We need the removable lower part of a router's dust shoe, 40 a year: it carries the brush and comes off by hand at each tool change. Datum is the spindle's axis and the shoe's flat underside. The shoe is 100 mm wide, round at the back with a 50 mm radius, and ends 99 mm ahead. Its 32 mm suction port is 73 mm ahead. Four 8 x 3 mm magnets sit flush in the underside at ±32, 80 ahead and ±36, 42 ahead, and two holes at ±32, 60 ahead take 4 x 16 mm pins, 8 mm deep. A spanner window in the shoe's left wall as seen from the front, centred on the spindle's axis and open at the underside, 17 mm high, 64 mm wide at the foot and 54 mm at the top, must be shut when the part is on. The strip brush has a back 2.6 mm wide and 5 mm high and follows the outline. A 34 mm collet nut turns in the middle, and the brush drags sideways on the stock.

Magnets make it quick to remove but hold poorly against sideways drag, so two steel pins glued 8 mm deep take the drag. The magnets carry the weight and keep the rim from tipping, as the bristles drag well below the joint. The magnets sit in 8.3 mm pockets opposite the shoe's.

The plate is 10 mm thick. That holds the 5 mm brush groove from below and the 3 mm magnet pockets from above, with 2 mm left where they come close. The groove is 2.9 mm wide, 0.15 mm of glue each side, and the outline stays 3 mm inside the shoe's.

A 72 mm opening clears the collet nut, and a 32 mm wide slot runs from it to the port, so chips have a straight way out.

The gate stands on the left edge, 11 mm thick at its middle, with the window's shape less 0.4 mm. Its sloping flanks guide it home.

It is printed in PETG with the gate up. The only roof to bridge is the narrow groove's, so it needs no support.

The model, in CadQuery:

```python
"""Brush rim. The origin is on the spindle's axis at the rim's underside, 10 mm below the shoe's; ahead is -y, left is -x."""

import cadquery as cq

DOWEL_D, DOWEL_L = 4, 16
SHOE_R = 50
SHOE_FRONT = 99
PORT_Y = -73
PORT_BORE = 32
WINDOW_FOOT, WINDOW_TOP, WINDOW_H, GATE_PLAY = 64, 54, 17, 0.4  # way for the 21 mm spanner in the shoe's left side, shut by a gate on the rim
RIM_T, RIM_INSET, RIM_CORNER, RIM_OPEN = 10, 3, 14, 36
BRUSH_INSET = 5.2
BRUSH_T = 2.6
BRUSH_SEAT = 5
MAGNET_D, MAGNET_T, MAGNETS = 8, 3, [(-32, -80), (32, -80), (-36, -42), (36, -42)]
RIM_PINS, GLUE_GAP = [(-32, -60), (32, -60)], 0.15  # two dowels take the brush's drag off the magnets


def shoe_plan(inset, corner):
    r, front = SHOE_R - inset, SHOE_FRONT - inset
    return (
        cq.Workplane("XY")
        .moveTo(r, 0)
        .threePointArc((0, r), (-r, 0))
        .lineTo(-r, corner - front)
        .tangentArcPoint((corner, -corner))
        .lineTo(r - corner, -front)
        .tangentArcPoint((corner, corner))
        .close()
    )


def brush_track(play):
    outer, inner = [
        shoe_plan(inset, RIM_CORNER + RIM_INSET - inset).extrude(BRUSH_SEAT)
        for inset in (BRUSH_INSET - play, BRUSH_INSET + BRUSH_T + play)
    ]
    return outer.cut(inner)


def window_section(play):
    """The spanner's way, seen from the side; its sloping flanks lead the rim's gate in."""
    foot, top = WINDOW_FOOT / 2 - play, WINDOW_TOP / 2 - play
    return (
        cq.Workplane("YZ", origin=(0, 0, RIM_T))
        .polyline([(-foot, 0), (foot, 0), (top, WINDOW_H - play), (-top, WINDOW_H - play)])
        .close()
    )


gate = (
    window_section(GATE_PLAY)
    .extrude(-SHOE_R)
    .intersect(shoe_plan(RIM_INSET, RIM_CORNER).extrude(RIM_T + WINDOW_H))
)

rim = (
    shoe_plan(RIM_INSET, RIM_CORNER)
    .extrude(RIM_T)
    .union(gate)
    .cut(cq.Workplane("XY").circle(RIM_OPEN).extrude(RIM_T + WINDOW_H))
    .cut(
        cq.Workplane("XY", origin=(0, PORT_Y / 2, 0))
        .slot2D(PORT_BORE - PORT_Y, PORT_BORE, 90)
        .extrude(RIM_T + WINDOW_H)
    )
    .cut(brush_track(GLUE_GAP))
    .copyWorkplane(cq.Workplane("XY", origin=(0, 0, RIM_T)))
    .pushPoints(MAGNETS)
    .hole(MAGNET_D + 2 * GLUE_GAP, MAGNET_T)
    .pushPoints(RIM_PINS)
    .hole(DOWEL_D + 2 * GLUE_GAP, DOWEL_L / 2)
)

result = rim
```
